Carries the gearing that turns eight pump valves together. Datum: mid-row, valve axes, rear face; x along the row, y up, z forward.

- Shafts: y 0, pitch 25.13; pinions 17.6 diameter, bushes 8 outside.
- Rack: y −12, 9.6 high, 9.8 thick, travels 16.8, overruns both ends; front tongue 2.9 × 2.3 at y −13.2. Its 1 mm rear flag sweeps x 42–75.
- Drive pinion: (0, −24), same size; bush 15 × 6.
- Valve pins, 3 mm: (±7, −9) from each shaft.
- Front M3 screws: x ±25.13, ±75.4, y 0.
- Rear cover: M3 at x ±50.27, ±100.53, y 1 and x ±31, ±100.53, y −22; dowels (±90, −22).
- Case wall: z 16.
- Base: y −47; M4 at x ±18, ±89; 3 mm dowels x ±96, z 8. Sensor at x 73, 11 high, reaches under the housing.
- Loads: valves lift 1,190 N at z 29; drive tooth 440 N.
- 150 yearly.

Tooth mesh depends on the distances between shafts, rack and drive. One piece of 6061 therefore holds them all, with bush seats, pin holes and rack groove milled in one set-up from the open back.

The body is 210 × 53 × 16 mm. Pockets 10 mm deep leave a 6 mm front wall for the bushes and valve pins. They are 19 mm across, 0.7 mm clear of the pinions. The rack's channel runs out at both ends, and a 3 mm groove guides its tongue. A 0.6 mm relief clears the flag.

Between pockets stand 6.1 mm lands. Front and rear screws use them in turn.

Three legs carry the body, and one arch between them clears the sensor. Tipping about the legs' rear edge, the valves' lift can put 1,190 × 29/8/4 = 1,080 N on each M4 screw. One base dowel fits a round hole and the other a slot, so their spacing cannot jam them.

The model, in FreeCAD:

```python
"""Gear housing. Stands on three legs on the upper plate. X runs along the row, Y up from the valve axes, Z toward the face."""

import math
import FreeCAD as App
import Part
from FreeCAD import Vector

PITCH = {3: 0.5, 4: 0.7, 5: 0.8, 6.35: 25.4 / 28, 8: 1.25, 12: 0.75}
TAP_DRILL = {3: 2.5, 4: 3.3, 5: 4.2, 6.35: 5.5, 12: 11.2}
LEAD_IN = 0.4
TIGHT = 0.02  # interference of a press fit
DOWEL_D, DOWEL_DEPTH = 3, 6  # ISO 2338 3 x 12, half in each piece
DOWEL_SLOT = (DOWEL_D + TIGHT + 1, DOWEL_D + TIGHT)  # of two dowels far apart, one locates and the other only clocks, in a slot along their line
UPPER_Z = 237
MODULE = 0.8
TEETH = 20
GEAR_R, TOOTH_PITCH = MODULE * TEETH / 2, math.pi * MODULE
VALVE_TURN = 120
RACK_TRAVEL = GEAR_R * math.radians(VALVE_TURN)
CHANNELS = 8
CHANNEL_PITCH = 10 * TOOTH_PITCH  # whole rack teeth, so that all valves stand at one angle
ROW_Y = [(i - (CHANNELS - 1) / 2) * CHANNEL_PITCH for i in range(CHANNELS)]
VALVE_Z = 289
VALVE_PIN_SPOTS = [(-7, -9), (7, -9)]
VALVE_PINS = [(y + u, v) for y in ROW_Y for u, v in VALVE_PIN_SPOTS]
RETAINER_SCREW_Y = [k * CHANNEL_PITCH for k in (-3, -1, 1, 3)]  # each between two valves
UPPER_T = 10
UPPER_TOP = UPPER_Z + UPPER_T / 2
EDGE_THREAD = 7
GEARCASE_T = 16
GEARCASE_L = 210
GEARCASE_DEPTH = 10
GEARCASE_TOP, GEARCASE_BAND, GEARCASE_FOOT = 6, -27, UPPER_TOP - VALVE_Z
ARCH_Y, ARCH_FILLET = (24, 84), 6  # an opening each side of the middle leg
POCKET_D = 19
BUSH_D = 8
RACK_CORE = 8
RACK_PLAY = 0.3
RACK_UP, DRIVE_UP = -GEAR_R - RACK_CORE / 2, -2 * GEAR_R - RACK_CORE
RACK_H = RACK_CORE + 2 * MODULE
TONGUE_UP = -1.2
GROOVE_H = 3
GROOVE_DEPTH = 2.5
HUB_BUSH = (12, 15, GEARCASE_T - GEARCASE_DEPTH)  # bore, outside, length
COVER_SCREWS = [*((k * CHANNEL_PITCH, 1) for k in (-4, -2, 2, 4)), *((y, -22) for y in (-4 * CHANNEL_PITCH, -31, 31, 4 * CHANNEL_PITCH))]
COVER_DOWELS = [(-90, -22), (90, -22)]
LEG_SCREW_Y = (-89, -18, 18, 89)
LEG_DOWEL_Y = (-96, 96)
LEG_THREAD = 9
FLAG_RELIEF = 0.6
RACK_FLAG_Y = 50
RACK_FLAG_W = 16
NOTCH_Y = (RACK_FLAG_Y - RACK_FLAG_W / 2 - 0.2, RACK_FLAG_Y + RACK_FLAG_W / 2 + RACK_TRAVEL + 0.2)
UP, DOWN = Vector(0, 0, 1), Vector(0, 0, -1)
NEAR = Vector(0, -1, 0)


def drilled(d, depth, mouth, facing=UP):
    return Part.makeCylinder(d / 2, depth, mouth, facing * -1)


def sunk(mouth_d, d, mouth, facing=UP):
    return Part.makeCone(mouth_d / 2, d / 2, (mouth_d - d) / 2, mouth, facing * -1)


def bored(d, depth, mouth, facing=UP):
    return [drilled(d, depth, mouth, facing), sunk(d + 2 * LEAD_IN, d, mouth, facing)]


def drill_depth(size, thread):
    return round(thread + 3 * PITCH[size], 1)


def tapped(size, thread, mouth, facing=UP):
    return [drilled(size, thread, mouth, facing), drilled(TAP_DRILL[size], drill_depth(size, thread), mouth, facing)]


def pocket(x, y, seam):
    cylinder = Part.makeCylinder(POCKET_D / 2, GEARCASE_DEPTH, Vector(x, y, 0))
    return cylinder.rotated(Vector(x, y, 0), Vector(0, 0, 1), seam)


def slot(length, width, depth, x, y, z):
    """Slot along X, cut along +Y."""
    r, h = width / 2, (length - width) / 2
    a, b = Vector(x - h, y, z - r), Vector(x + h, y, z - r)
    c, d = Vector(x + h, y, z + r), Vector(x - h, y, z + r)
    outline = Part.Wire([
        Part.LineSegment(a, b).toShape(),
        Part.Arc(b, Vector(x + h + r, y, z), c).toShape(),
        Part.LineSegment(c, d).toShape(),
        Part.Arc(d, Vector(x - h - r, y, z), a).toShape(),
    ])
    return Part.Face(outline).extrude(Vector(0, depth, 0))


housing = Part.makeBox(GEARCASE_L, GEARCASE_TOP - GEARCASE_FOOT, GEARCASE_T, Vector(-GEARCASE_L / 2, GEARCASE_FOOT, 0))
for s in (-1, 1):
    width = ARCH_Y[1] - ARCH_Y[0]
    arch = Part.makeBox(width, -GEARCASE_FOOT, GEARCASE_T, Vector(s * sum(ARCH_Y) / 2 - width / 2, GEARCASE_BAND + GEARCASE_FOOT, 0))
    arch = arch.makeFillet(ARCH_FILLET, [e for e in arch.Edges if e.BoundBox.ZLength > GEARCASE_T / 2])
    housing = housing.cut(arch)

# the seams of the pockets lie in the rack channel
channel_h = RACK_H + 2 * RACK_PLAY
channel = Part.makeBox(GEARCASE_L, channel_h, GEARCASE_DEPTH, Vector(-GEARCASE_L / 2, RACK_UP - channel_h / 2, 0))
pockets = [pocket(y, 0, -90) for y in ROW_Y] + [pocket(0, DRIVE_UP, 90)]
housing = housing.cut(channel.multiFuse(pockets).removeSplitter())

housing = housing.cut(Part.makeBox(NOTCH_Y[1] - NOTCH_Y[0], -GEARCASE_BAND, FLAG_RELIEF, Vector(NOTCH_Y[0], RACK_UP + GEARCASE_BAND, 0)))
housing = housing.cut(Part.makeBox(GEARCASE_L, GROOVE_H, GROOVE_DEPTH, Vector(-GEARCASE_L / 2, RACK_UP + TONGUE_UP - GROOVE_H / 2, GEARCASE_DEPTH)))

holes = []
for y in ROW_Y:
    holes += bored(BUSH_D - TIGHT, GEARCASE_T, Vector(y, 0, GEARCASE_DEPTH), DOWN)
holes += bored(HUB_BUSH[1] - TIGHT, GEARCASE_T, Vector(0, DRIVE_UP, GEARCASE_DEPTH), DOWN)
for y, up in VALVE_PINS + COVER_DOWELS:
    holes.append(drilled(DOWEL_D - TIGHT, GEARCASE_T, Vector(y, up, GEARCASE_T)))
for y in RETAINER_SCREW_Y:
    holes += tapped(3, EDGE_THREAD, Vector(y, 0, GEARCASE_T))
for y, up in COVER_SCREWS:
    holes += tapped(3, EDGE_THREAD, Vector(y, up, 0), DOWN)
for y in LEG_SCREW_Y:
    holes += tapped(4, LEG_THREAD, Vector(y, GEARCASE_FOOT, GEARCASE_T / 2), NEAR)
dowel, clocking = LEG_DOWEL_Y
holes.append(drilled(DOWEL_D + TIGHT, DOWEL_DEPTH + 1, Vector(dowel, GEARCASE_FOOT, GEARCASE_T / 2), NEAR))
holes.append(slot(*DOWEL_SLOT, DOWEL_DEPTH + 1, clocking, GEARCASE_FOOT, GEARCASE_T / 2))
for hole in holes:
    housing = housing.cut(hole)

result = housing.removeSplitter()
Part.show(result)
```
